A robot stand has a square column, 180 mm wide with corners rounded to 18 mm, and a backup battery has to hang behind it. This part carries the battery from the column's left side. Take the middle of the column's side and its lower screw row as datum. The column has M6 threads at ±58 mm, in rows at 0 and 190 mm height. The battery unit is 120 mm wide, 250 mm high and 95 mm deep, weighs 4.5 kg, and has four M4 threads, 80 mm apart across and 180 mm apart in height. Its centre is 162 mm to the rear and 70 mm up, and it sits behind the column, not outside it. An M4 earth stud is needed close below it. Passing trolleys may push the rear edge with 200 N. The number is 120 a year.

The battery lies just behind the column, so a flat plate on the column's side can run straight back and carry it on its inner face. No bend is needed, and the column shields the battery from the front. The plate is S235, 395 x 334 mm, laser cut and powder coated.

It stands out 140 mm behind the column. With 5 mm thickness a push of 200 N at the rear edge bends it by about 0.35 mm, counted from where the column's flat ends; 2 mm sheet would give more than 5 mm. The four column holes are 6.6 mm and the battery's are 5 mm, which leaves room for the powder coat and the tolerances of a bought case. The earth stud's hole, 27 mm below the battery, is 4 mm, smaller than the plate is thick, so it is drilled instead of cut. The rear corners are rounded to 40 mm, the front ones to 20. Four more 5 mm holes lie in the front part.

The model, in CadQuery:

```python
"""Side plate."""

import cadquery as cq

CLEARANCE = {2: 2.4, 3: 3.4, 4: 4.5, 5: 5.5, 6: 6.6, 8: 9, 10: 11}
COLUMN_Y = 190
SIDE_PLATE_T, SIDE_PLATE_Y, SIDE_PLATE_Z = 5, (25, 420), (266, 600)
SIDE_SCREWS = [(y, z) for y in (-58, 58) for z in (370, 560)]
BATTERY_AT = (352, 440)
SIDE_EARTH_AT = (352, 288)
BATTERY_SCREWS = [(y, z) for y in (-40, 40) for z in (-90, 90)]
EARTH_STUD = (4, 10)


def side_plate():
    """X runs back along the stand, Y up from the floor. The datum, the middle of the column's side at its lower screw row, lies at (190, 370)."""
    (y0, y1), (z0, z1) = SIDE_PLATE_Y, SIDE_PLATE_Z
    column_screws = [(COLUMN_Y + y, z) for y, z in SIDE_SCREWS]
    battery_screws = [(BATTERY_AT[0] + y, BATTERY_AT[1] + z) for y, z in BATTERY_SCREWS]
    small_holes = [*battery_screws, *[(y0 + 20, z) for z in (346, 432, 518)], (COLUMN_Y - 58, 336)]
    return (
        cq.Workplane("XY", origin=(y0, z0, 0))
        .box(y1 - y0, z1 - z0, SIDE_PLATE_T, centered=False)
        .edges("|Z and <X").fillet(20)
        .edges("|Z and >X").fillet(40)
        .faces(">Z").workplane(origin=(0, 0, 0))
        .pushPoints(column_screws).hole(CLEARANCE[6])
        .faces(">Z").workplane(origin=(0, 0, 0))
        .pushPoints(small_holes).hole(5)
        .faces(">Z").workplane(origin=(0, 0, 0))
        .pushPoints([SIDE_EARTH_AT]).hole(EARTH_STUD[0])
    )


result = side_plate()
```
